The wrist of a robot arm nods up and down. A worm wheel turns this shaft, and the shaft turns the two cheeks that carry the hand.

Both sides are alike, measured from the middle plane:
- Worm wheel: bronze, 20 mm bore, hub to 10.9 mm each side, with two opposite keyways for 6 mm keys.
- Ball bearings, 15 × 28 × 7, from 11 to 18 mm.
- Cheeks with 10 mm square holes, from 23 to 30.9 mm. They must be drawn up without end play, and come off for service.

Peak torque is 84 N·m, shared by the cheeks. Hand and load also weigh about 200 N. The shaft swings through half a turn, slowly, in a greased and closed head.

Yearly need: 100.

The squares decide the material. Each carries 42 N·m on a side of 9.95 mm, which is 42,000 / (0.208 × 985) = 205 MPa of shear. Mild steel such as S235 would yield, so I choose 42CrMo4, turned, with squares and keyseats milled.

The diameters step down outwards: 20 mm under the wheel, 15 mm in the bearings, then the square, whose corners measure 14 mm and so pass through the bearings. The step at 23 mm is the shoulder for the cheek. The ends stop 0.3 mm inside the cheeks' outer faces, so an M5 screw and washer in each end pull the cheek against its shoulder and not against the shaft.

Two keyseats, 20 mm long, lie opposite each other. One key would press on the bronze hub with about 240 MPa; two halve that. 13 mm of steel remains between their floors.

CAD program (CadQuery, mm):

```python
"""Pitch shaft."""

import cadquery as cq

T8 = 7.94
SLIP, RUN = 0.03, 0.05  # taken off a shaft that slides into a hub, or runs in a bush
WHEEL_HUB_Y = 11
YOKE_Y = 23
SQUARE = 10
PITCH = {5: 0.8}
SIDES = (-1, 1)


def tap(body, m, depth, face):
    """Blind threads, with the tap drill running three pitches further."""
    body = body.faces(face).workplane(origin=(0, 0, 0)).hole(m, depth)
    tap_drill = round(m - PITCH[m] + 0.01, 1)
    return body.faces(face).workplane(origin=(0, 0, 0)).hole(tap_drill, depth + 3 * PITCH[m])


def keyseat(width, length, floor, side=1):
    """The cutter of a seat for a DIN 6885 A key in a shaft along z."""
    return (
        cq.Workplane("YZ")
        .workplane(offset=side * floor)
        .slot2D(length, width, 90)
        .extrude(side * width)
    )


def make_pitch_shaft():
    end, hub = YOKE_Y + T8 - 0.3, WHEEL_HUB_Y - RUN
    seat = cq.Workplane("XY").cylinder(2 * hub, 10 - SLIP / 2).edges("%CIRCLE").chamfer(0.6)
    shaft = (
        cq.Workplane("XY")
        .cylinder(2 * YOKE_Y, 7.5)
        .union(seat)
        .union(cq.Workplane("XY").box(SQUARE - RUN, SQUARE - RUN, 2 * end))
    )
    for s in SIDES:
        shaft = shaft.cut(keyseat(6, 20, 6.5, s))
    for face in ("<Z", ">Z"):
        shaft = tap(shaft, 5, 11, face)
    return shaft


result = make_pitch_shaft()
```
